Four battery packs sit side by side in a row, and something has to hold them down. There are four such rows in the vehicle, so four pieces.

Take the middle of the row as datum, at the level of the tray's two flanges. The flanges carry M4 nuts 165 mm to either side. A foam pad, 284 mm long and 20 mm wide, lies between your piece and the packs. It must be pressed 3.2 mm along its whole length when your piece sits on the flanges. The row weighs 10.2 kg and can bounce at 2 g, which is 200 N upward.

The packs' plugs begin 58 mm in front of and behind the middle, and cables cross 79 mm above the flanges. The screws are M4 × 8 with 7 mm heads, and must be reached from above.

Stiffness matters here more than strength. If the piece bows, the middle packs lose their squeeze.

A 20 × 20 × 1 mm square tube in 6061-T6 has a second moment of 4,585 mm⁴. With 200 N spread over 330 mm it bows 0.3 mm, a tenth of the pad's 3.2 mm. A 20 × 3 mm flat is only a fifth lighter and would bow 30 mm. The tube is also as wide as the pad, and stays well clear of the plugs and cables.

An 8 mm screw cannot reach through a 20 mm tube, so it clamps only the tube's floor. Each end has a 4.5 mm hole in the floor and a 9 mm hole above it in the top, which lets the 7 mm head and the key through. This also keeps the screw from crushing the tube.

The length is 350 mm, 10 mm past each screw. Sawing and drilling make the whole piece.

CAD program (FreeCAD, mm):

```python
"""Pack strap."""

import FreeCAD as App
import Part
from FreeCAD import Vector

SIDES = (1, -1)  # left, right
LIGHT_TUBE = (20, 20, 1)
STRAP_L = 350
STRAP_PITCH = 330
KEY_HOLE = 9
CLEARANCE = {3: 3.2, 4: 4.5, 6: 6.6, 8: 9, 10: 10.5}


def make_pack_strap():
    """A tube, stiff enough to squeeze its pad all along. The screws pass through its top and clamp its floor.

    The origin is the middle of the tube, 10 mm above the tray's flanges.
    """
    width, height, thick = LIGHT_TUBE
    outer = Part.makeBox(STRAP_L, width, height, Vector(-STRAP_L / 2, -width / 2, -height / 2))
    inner = Part.makeBox(
        STRAP_L,
        width - 2 * thick,
        height - 2 * thick,
        Vector(-STRAP_L / 2, -width / 2 + thick, -height / 2 + thick),
    )
    part = outer.cut(inner)
    for side in SIDES:
        x = side * STRAP_PITCH / 2
        part = part.cut(Part.makeCylinder(KEY_HOLE / 2, height, Vector(x, 0, 0)))
        part = part.cut(Part.makeCylinder(CLEARANCE[4] / 2, height, Vector(x, 0, -height)))
    return part


result = make_pack_strap()
Part.show(result)
```
